Two straps hold a robot's battery pack down on its tray. Design one. Datum: the tray's top, at the middle of the pack's depth; y across the pack, z up.

- Pack: y from −75 to 75, 75 high, 4.6 kg. A foam pad on top is squeezed to 2 mm.
- Tray: M5 studs at y = ±89, standing 11 high, for nuts 8 across flats.
- A hood's inside lies at z = 83.6.
- Load: transport jolts of 3 g lift the pack with 135 N, shared by both straps.
- The pack is taken out with hand tools.
- Damp air under the hood. Production: 20 a year.

Each strap holds 68 N, 34 N in each leg. A strip of 5052 aluminium, 30 wide and 1.5 thick, is laser-cut and bent to a top hat. Four plain bends need no special tool.

Inside, it is 77 high: the pack's 75 and the pad's 2. When both feet are screwed down the pad is squeezed by just that much, whatever the nuts' torque. The top lies at 78.5, about 5 below the hood. Each leg stands 0.6 from the pack.

The feet carry 5.5 holes at ±89. The bends' inside radius of 1.5 leaves a flat of 10 from hole centre to bend, room for the nut. Each foot bends on a lever of 12.7: on the section left beside the hole, 34 × 12.7 / 9.2 mm³ gives 47 MPa, well within this alloy.

The part in OpenSCAD (millimetres):

```openscad
// Battery strap.

$fn = 96;
eps = 0.01;

CLEAR_M5 = 5.5;

BATTERY = [260, 150, 75];
STRAP_W = 30;
STRAP_T = 1.5;
STRAP_R = 1.5;
STRAP_FOOT = 20;
STRAP_HOLE_Y = BATTERY[1] / 2 + 14;
FOAM_SET = 2;

STRAP_SIDE = BATTERY[1] / 2 + 0.6 + STRAP_T / 2;
STRAP_TOP = BATTERY[2] + FOAM_SET + STRAP_T / 2;
STRAP = [
    [-STRAP_SIDE - STRAP_FOOT, STRAP_T / 2],
    [-STRAP_SIDE, STRAP_T / 2],
    [-STRAP_SIDE, STRAP_TOP],
    [STRAP_SIDE, STRAP_TOP],
    [STRAP_SIDE, STRAP_T / 2],
    [STRAP_SIDE + STRAP_FOOT, STRAP_T / 2]
];

function unit(v) = v / norm(v);
function left(v) = [-v[1], v[0]];

// The arc of a square bend at b, between a and c, set off to the left of the middle line.
function bend(a, b, c, radius, off) =
    let (
        u = unit(b - a),
        v = unit(c - b),
        centre = b + radius * (v - u),
        r = radius - sign(cross(u, v)) * off,
        steps = $fn / 4
    )
    [for (i = [0 : steps]) let (t = 90 * i / steps) centre + r * (u * sin(t) - v * cos(t))];

// One side of a bent strip, from end to end.
function side(line, radius, off) =
    let (n = len(line) - 1)
    concat(
        [line[0] + off * left(unit(line[1] - line[0]))],
        [for (i = [1 : n - 1]) each bend(line[i - 1], line[i], line[i + 1], radius, off)],
        [line[n] + off * left(unit(line[n] - line[n - 1]))]
    );

// The section of a bent strip, from the corners of its middle line.
module bent(line, thickness, radius) {
    one = side(line, radius + thickness / 2, thickness / 2);
    other = side(line, radius + thickness / 2, -thickness / 2);
    polygon(concat(one, [for (i = [len(other) - 1 : -1 : 0]) other[i]]));
}

difference() {
    rotate([90, 0, 90])
        linear_extrude(STRAP_W, center = true)
            bent(STRAP, STRAP_T, STRAP_R);
    for (s = [-1, 1])
        translate([0, s * STRAP_HOLE_Y, -eps])
            cylinder(d = CLEAR_M5, h = STRAP_T + 2 * eps);
}
```
